A coolant pump delivers through a flat machined pad, 69 x 41 mm, and this piece must give that pad a parallel G 3/4 (Rp 3/4) port for a customer's pipe, whose R 3/4 taper thread seals in it, so that the thread can be changed without touching the pump. The pad has four M8 holes on 51 x 24 mm, tapped 17 mm deep, and a 29 x 2 O-ring in a groove of 33.5 mm outside diameter, all centred on the outlet. It sees emulsion at up to 1.8 bar and the fitter's wrench on the pipe; 8,000 are needed a year.

Pressure is a small load here: 0.18 MPa over 33.5 mm is 160 N, or 40 N a screw. The pipe thread and the wrench set the size.

I make it 18 mm thick in grey iron. That is more than the 14.5 mm of useful thread on an R 3/4 pipe end, and leaves 12 mm of each 30 mm screw in the pad. A block this plain can be sand-cast in one half of the mould, with 1.5 degrees of draft and a tapered hole.

Only the back is milled, because the O-ring needs a flat face. The front stays as cast, as the pipe seals in the thread. The 9 mm screw holes leave 10 mm of iron to the port. The outline follows the pad, with long edges bowed by 1.3 mm, and paint covers the casting.

The part in build123d (millimetres):

```python
"""Outlet flange."""

from math import radians, tan
from build123d import *

DRAFT = 1.5
STOCK = 2
PAD_W = 69
PAD_H = 41
PAD_BOLTS = (51, 24)
FLANGE_BOW, FLANGE_CORNER = 1.3, 2.5  # the outlet flange's long edges bow out
FLANGE_T = 18
PORT_D = 26.44
PORT_EDGE = 0.3
FLANGE_HOLE = 9
BASE = (Align.CENTER, Align.CENTER, Align.MIN)


def flange_casting():
    with BuildPart() as block:
        for z in (-STOCK, FLANGE_T):
            inset = z * tan(radians(DRAFT))
            x, y = PAD_W / 2 - inset, PAD_H / 2 - inset
            with BuildSketch(Plane.XY.offset(z)) as plan:
                with BuildLine():
                    for side in (-1, 1):
                        ThreePointArc((-x, side * (y - FLANGE_BOW)), (0, side * y), (x, side * (y - FLANGE_BOW)))
                        Line((side * x, FLANGE_BOW - y), (side * x, y - FLANGE_BOW))
                make_face()
                fillet(plan.vertices(), FLANGE_CORNER - inset)
        loft(ruled=True)
        fillet(block.edges().group_by(Axis.Z)[-1], 0.8)
        with Locations((0, 0, -STOCK)):
            Cone(9, 10, FLANGE_T + STOCK, align=BASE, mode=Mode.SUBTRACT)
    return block.part


with BuildPart() as flange:
    add(flange_casting())
    split(bisect_by=Plane.XY)
    with Locations((0, 0, FLANGE_T)):
        CounterSinkHole(PORT_D / 2, PORT_D / 2 + PORT_EDGE, counter_sink_angle=90)
        with GridLocations(*PAD_BOLTS, 2, 2):
            Hole(FLANGE_HOLE / 2)

result = flange.part
```
